A solenoid pulls this plunger, and the plunger pushes a valve spool. It runs in a steel tube with a 16 mm bore, filled with mineral oil at up to 160 bar, and must neither lock on the oil nor stick magnetically to the wall.

Datum: its front face in the rest position.
- A push pin is pressed into the front. Its spigot is 3.53 mm in diameter and 5 mm long, and its shoulder clamps an 11 mm brass shim against the face.
- Forward stroke is 2.6 mm. The spool may also push the plunger back 2.6 mm, and 0.5 mm must then remain before an override pin whose head lies 29.1 mm behind the datum.
- The yoke's rear disc surrounds the tube from 20.8 to 24.8 mm behind the datum and feeds the flux in.

Pull reaches about 90 N. We build 40,000 a year.

The override pin fixes the length: 29.1 less 2.6 of back travel and 0.5 of free room leaves 26 mm. Fully forward, the plunger still reaches 2.6 mm into the 4 mm width of the rear yoke disc.

It is turned from 11SMnPb30, a soft steel that cuts fast and carries flux. I grind it to 15.85 mm and plate it with 0.05 mm of hard, non-magnetic nickel-phosphorus. That leaves 0.05 mm of play in the 16 mm bore and keeps iron off iron. The socket and both end faces must be masked for plating: a coat there would close the socket to 3.4 mm, too tight for the spigot, and make the plunger 26.1 mm long.

Two slots, 2 mm wide and 2 mm deep, run the full length so that oil can change ends. Their floors lie 5.9 mm from the axis, just outside the 11 mm shim, so the shim can't cover them. The socket is 3.5 mm for the 3.53 mm spigot, a press fit, and 6 mm deep, so the pin's shoulder seats on the shim before the spigot bottoms. Edges have 0.2 mm chamfers.

The part in OpenSCAD (millimetres):

```openscad
// Armature.

$fn = 96;

eps = 0.01;

SOCKET_D = 3.5;
SOCKET_L = 6;
SOCKET_DRILL = 3.3;
SOCKET_DRILL_DEPTH = 7;

ARMATURE_D = 15.85;
ARMATURE_L = 26;
ARMATURE_EDGE = 0.2;
OIL_SLOT_W = 2;
OIL_SLOT_H = 2;

// A round bar along z with both rims chamfered.
module rod(d, l, edge) {
    rotate_extrude()
        polygon([
            [0, 0],
            [d / 2 - edge, 0],
            [d / 2, edge],
            [d / 2, l - edge],
            [d / 2 - edge, l],
            [0, l]
        ]);
}

// A blind hole along z that ends in a 140 degree point.
module drilled(d, depth) {
    rotate_extrude()
        polygon([
            [0, -eps],
            [d / 2, -eps],
            [d / 2, depth],
            [0, depth + d / 2 * tan(20)]
        ]);
}

difference() {
    rod(ARMATURE_D, ARMATURE_L, ARMATURE_EDGE);

    drilled(SOCKET_DRILL, SOCKET_DRILL_DEPTH);
    translate([0, 0, -eps])
        cylinder(d = SOCKET_D, h = SOCKET_L + eps);

    for (a = [0, 180])
        rotate([0, 0, a])
            translate([ARMATURE_D / 2 - OIL_SLOT_H, -OIL_SLOT_W / 2, -eps])
                cube([2 * OIL_SLOT_H, OIL_SLOT_W, ARMATURE_L + 2 * eps]);
}
```
